A hollow-shaft motor drives a strain wave reducer at a robot's wrist. The adapter between them keeps both on one axis, and the wrist's body rests on it.

- Motor above: spigot 50 mm, 3 mm high; flange 60 mm square and 7 mm thick, with four M4 screws on a 70 mm circle at 45°. Its shaft ends 18 mm below the flange's face.
- Reducer below: 96 mm across, with a raised pilot 60 mm across and 1.8 mm high. Its wave generator reaches from 1 mm above to 11 mm below the reducer's rim face and needs at least 8 mm of motor shaft.
- Eight M5 screws on an 82 mm circle, from 22.5°, run up from the reducer into the body.
- A 4 mm gauge pin enters the rim at 90°, 7 mm deep, to zero the axis.
- Peak torque 56 N m; 120 a year.

The shaft sets the thickness. With a 10 mm plate, the motor's shaft passes through 9 mm of the wave generator, which is enough. The same 10 mm gives the M4 screws more than two diameters of thread, so the motor is screwed on from above before the body goes over it.

What counts is that spigot and pilot share one axis. The 50 mm bore runs through to a 60 mm recess, 2 mm deep, on the reducer's side. Both can be turned from that side in one chucking. The recess is 0.2 mm deeper than the pilot, so the rims meet first.

The disc is 96 mm across, flush with the reducer. Eight 5.5 mm holes let the long screws through into the body, so one set clamps reducer, adapter and body. 6061 turns easily and is light at the arm's end. The gauge pin's hole is reamed into the rim at half height.

The model, in CadQuery:

```python
"""Motor adapter."""

from math import radians, tan
import cadquery as cq

ADAPTER = 10
WAVE_D = 96
WAVE_PILOT_R = 30
WAVE_BOLTS = (41, 22.5, 360, 8)  # radius, start, sweep, count
SMALL_MOTOR_BOLTS = (35, 45, 360, 4)
TOOL_MASTER = (4, 7, 90)  # a two-pin gauge lines up holes in the rims of this adapter and of the tool flange, a separate part on the reducer's output: diameter, depth, angle of the adapter's hole
CLEAR = 5.5  # M5 reducer screws
TAPPED = 4  # M4 motor screws

# The corners at the top and bottom faces are broken; the pilot's floor stays sharp
adapter = (
    cq.Workplane("XY")
    .circle(WAVE_D / 2)
    .circle(25)
    .extrude(ADAPTER)
    .cut(cq.Workplane("XY").circle(WAVE_PILOT_R).extrude(2))
    .faces("<Z or >Z")
    .edges()
    .chamfer(0.5)
)

# reducer screws
adapter = adapter.cut(
    cq.Workplane("XY").polarArray(*WAVE_BOLTS).circle(CLEAR / 2).extrude(ADAPTER)
)

# motor screws
adapter = adapter.cut(
    cq.Workplane("XY").polarArray(*SMALL_MOTOR_BOLTS).circle(TAPPED / 2).extrude(ADAPTER)
)

# The blind hole in the rim runs on past its reamed length, and ends in the drill's point;
# a jig's drill has a point of 118 degrees, and its reamer goes right down
d, depth, angle = TOOL_MASTER
end = WAVE_D / 2 - depth - 1.5
master = (
    cq.Workplane("XZ", origin=(0, 0, ADAPTER / 2))
    .polyline([
        (WAVE_D / 2 + 1, 0),
        (WAVE_D / 2 + 1, d / 2),
        (end, d / 2),
        (end - d / 2 * tan(radians(31)), 0),
    ])
    .close()
    .revolve(360, (0, 0), (1, 0))
    .rotate((0, 0, 0), (0, 0, 1), angle)
)

result = adapter.cut(master)
```
